A radio receiver at 2.4 GHz on a quadcopter's circuit board needs an aerial, 400 a year. It is soldered into a 0.6 mm hole through the 1 mm thick board, near one edge, and electronic parts cover the board around it. A metal plate lies 17.3 mm above the board's top face, an open strip 35 mm long runs aft from the hole, and hard landings shake the craft at 66 g.

A quarter wave at 2.4 GHz is 300 / 2.4 / 4 = 31 mm. Standing upright, such a wire would hit the plate 17.3 mm above, so it rises a little and then lies along the open strip.

Copper wire 0.4 mm thick solders well and drops easily into the 0.6 mm hole. Its enamel insulates it from the parts below, and only the foot is tinned. The wire is cut to length and bent once, to a radius of 1 mm. Its level part runs 1.9 mm above the board's top face and is 29 mm long beyond the bend, which makes 31.5 mm above the board in all.

Held by its foot alone, the wire would bend in a hard landing. The 30 mm that overhang weigh 0.034 g, which at 66 g pull with 0.022 N at a lever of 15 mm: 0.33 N mm, or 52 MPa in a 0.4 mm wire. Soft copper stays bent from some 50 to 70 MPa, and a sudden jolt can double the stress. So a dab of neutral-cure silicone ties the level part down to the board, 20 mm from the hole, before the aerial is tuned. The free end is then 10 mm long and sees 6 MPa, or 12 in a jolt, and the stretch between foot and dab sees no more.

So close to the board's copper the tuning will shift. The length is a starting value, to be trimmed on the bench.

The part in build123d (millimetres):

```python
"""Control aerial. Quarter wave at 2.4 GHz: up through the board, then along +x.

z = 0 is the board's underside, 1 mm below its top face; +x runs along the open strip.
A dab of neutral-cure silicone at x = 20, not drawn here, ties the wire to the board.
"""

from build123d import *

AERIAL_D = 0.4
AERIAL_L = 29
AERIAL_RISE = 2.9
AERIAL_BEND = 1

with BuildPart() as wire:
    with BuildLine() as path:
        FilletPolyline((0, 0, 0), (0, 0, AERIAL_RISE), (AERIAL_L + AERIAL_BEND, 0, AERIAL_RISE), radius=AERIAL_BEND)
    with BuildSketch():
        Circle(AERIAL_D / 2)
    sweep(path=path.wire())

result = wire.part
```
